Two legs push up on each corner of a platform's steel frame. There, a 30 mm pad lies below and a 12 mm deck above, and this part stiffens the space between them. Two are used per corner.
- Pad and deck are 88 mm apart.
- Measured outward from the machine's axis, both start at 880 mm, where the corner is open, and the inner face of a box beam closes it at 1,199 mm.
- The two parts stand upright and parallel to the corner's middle line, centred 60 mm to each side of it.
- Together, the legs push up with as much as 39 kN, and pull as hard; if they hit their end stops, it is 75 kN.
- The finished frame is stress relieved at 600 °C and painted as one.
- 216 a year.

Pad and deck only work as a box if something upright joins them, so this is a plain shear plate, laser-cut from S355 like the frame, and welded in.

Its height is the full 88 mm gap, and its outer end butts against the beam. At the open end it stops at 890 mm, 10 short of pad and deck, so that a fillet weld can run round its end. That makes it 309 mm long.

I choose 12 mm, the deck's thickness, so that the welds between the two join equal plates. Strength isn't the question: if the two webs carried all 75 kN to the beam alone, their 88 mm high section would see a shear of 75,000 / (2 × 88 × 12) = 35.5 MPa, and S355 yields in shear at about 205 MPa. There are no holes or cut corners, so it fits on either side.

The part in CadQuery (millimetres):

```python
"""Corner web, drawn lying flat: x runs outward from the machine's axis, y up from the pad, z through the thickness."""

import cadquery as cq

BOX = 100
CORNER_R = 1299
SEAT_BACK = 880
DECK_T = 12
WEB_T = 12

result = (
    cq.Workplane("XY")
    .moveTo(SEAT_BACK + 10, 0)
    .lineTo(CORNER_R - BOX, 0)
    .lineTo(CORNER_R - BOX, BOX - DECK_T)
    .lineTo(SEAT_BACK + 10, BOX - DECK_T)
    .close()
    .extrude(WEB_T)
)
```
